Two cable trays on a machine's base plate run toward each other like two sides of a triangle. A covered channel has to carry cables across between them. Datum: the middle of the channel on the base; x along it, y toward the side where the trays converge.

- The trays' facing walls are 416 mm apart on the middle line, each at 60° to it.
- Their wall openings are 76 mm wide and start 3 mm above the base. The trays stand 28 mm high.
- Two looms pass side by side, 22 mm between centres. Each has four cables of 7, 6, 4 and 4 mm.
- The base has M4 threads at (±140, ±34).
- Cables must be covered from above and must not meet sharp edges on the way.
- 200 a year.

The base plate can serve as the floor, so only a cover is needed: a hat section, bent from 1.5 mm sheet and laid over the looms. 5052-H32 takes the 1.5 mm inside bends without cracking.

The tunnel is 50 mm wide outside and 47 mm inside, which holds both looms. Its height of 28 mm matches the trays. Feet 16 mm wide on both sides carry the four screws.

Since the trays converge, one side must be longer: 440 mm against 367 mm at the other foot's edge. The top and the foot on the short side are cut at a slant to follow the tray walls, half a millimetre clear at the closest. Across the upright walls and bends the ends are cut square, so no slanting cut crosses a bend.

The tray openings reach 66 mm across the channel, so the tunnel's ends stand inside them, only 6 mm beside looms that nothing holds in place. Left as the laser cuts them, they would be sharp edges on the cables' way. So the flat blanks go through an edge-rounding machine before bending, which gives every outside cut edge a radius of at least 0.5 mm on both faces. The program draws these edges square.

Laser, edge-rounding machine and press brake suit this number, with no tool to pay for.

CAD program (FreeCAD, mm):

```python
"""Link duct."""

import math

import FreeCAD as App
import Part
from FreeCAD import Vector

CLEAR = {3: 3.4, 4: 4.5, 5: 5.5, 6: 6.6, 8: 9, 10: 11, 16: 17.5}
DUCT_R = 435
DUCT_L = 816
DUCT_W = 60
DUCT_H = 28
LINK_R, LINK_W, HAT_FOOT, HAT_T, HAT_BEND, HAT_GAP = 450, 50, 16, 1.5, 1.5, 0.5


def square(side, other=None):
    return [(x * side / 2, y * (other or side) / 2) for x in (-1, 1) for y in (-1, 1)]


LINK_SCREWS = square(280, LINK_W + HAT_FOOT + 2)


def bent_section(points, thickness, radius):
    """A strip of sheet whose outer face follows the points; the metal lies to their left."""
    points = [Vector(0, y, z) for y, z in points]
    steps = [(b - a).normalize() for a, b in zip(points, points[1:])]
    lefts = [Vector(0, -s.z, s.y) for s in steps]
    shifts = [lefts[0], *[a + b for a, b in zip(lefts, lefts[1:])], lefts[-1]]
    inner = [p + s * thickness for p, s in zip(points, shifts)]

    wide, tight = radius + thickness, radius
    turns = [a.cross(b).x > 0 for a, b in zip(steps, steps[1:])]
    point_radii = [0, *[wide if left else tight for left in turns], 0]
    inner_radii = [0, *[tight if left else wide for left in turns], 0]
    corners = list(zip(points, point_radii)) + list(zip(inner, inner_radii))[::-1]

    edges = []
    end = corners[0][0]
    for k, (p, r) in enumerate(corners[1:], 1):
        if r:
            # All bends are right angles
            u = (corners[k - 1][0] - p).normalize()
            v = (corners[k + 1][0] - p).normalize()
            first, last = p + u * r, p + v * r
            middle = p + (u + v) * (r * (1 - math.sqrt(0.5)))
            edges.append(Part.LineSegment(end, first).toShape())
            edges.append(Part.Arc(first, middle, last).toShape())
            end = last
        else:
            edges.append(Part.LineSegment(end, p).toShape())
            end = p
    edges.append(Part.LineSegment(end, corners[0][0]).toShape())
    return Part.Face(Part.Wire(edges))


def both_sides(half):
    return half + [(-y, z) for y, z in half[::-1]]


def link_half(y):
    """Half the length of a link at y from its middle line: it ends at the ducts' inner walls."""
    return (DUCT_R - DUCT_W / 2 - HAT_GAP - (LINK_R + y) / 2) / math.cos(math.radians(30))


LINK_BANDS = [(s * LINK_W / 2 - (HAT_T + HAT_BEND if s > 0 else HAT_BEND), s * LINK_W / 2 + (HAT_BEND if s > 0 else HAT_T + HAT_BEND)) for s in (-1, 1)]
LINK_END = [(link_half(LINK_BANDS[0][1]), -LINK_W / 2 - HAT_FOOT), (link_half(LINK_BANDS[0][1]), LINK_BANDS[0][1]), (link_half(LINK_BANDS[1][1]), LINK_BANDS[1][0]),
            (link_half(LINK_BANDS[1][1]), LINK_BANDS[1][1]), (link_half(LINK_W / 2 + HAT_FOOT), LINK_W / 2 + HAT_FOOT)]
width = LINK_W
outline = both_sides(LINK_END)
screws = LINK_SCREWS

half = width / 2
# The blank's outside cut edges are rounded to at least 0.5 mm on both faces before bending; they are drawn square
section = bent_section([(half + HAT_FOOT, HAT_T), (half, HAT_T), (half, DUCT_H), (-half, DUCT_H), (-half, HAT_T), (-half - HAT_FOOT, HAT_T)], HAT_T, HAT_BEND)
part = section.translated(Vector(-DUCT_L / 2, 0, 0)).extrude(Vector(DUCT_L, 0, 0))

plan = Part.Face(Part.makePolygon([Vector(x, y, -1) for x, y in outline + outline[:1]]))
part = part.common(plan.extrude(Vector(0, 0, DUCT_H + 2)))

holes = [Part.makeCylinder(CLEAR[4] / 2, DUCT_H + 2, Vector(x, y, -1)) for x, y in screws]
part = part.cut(holes)

result = part.removeSplitter()
Part.show(result)
```
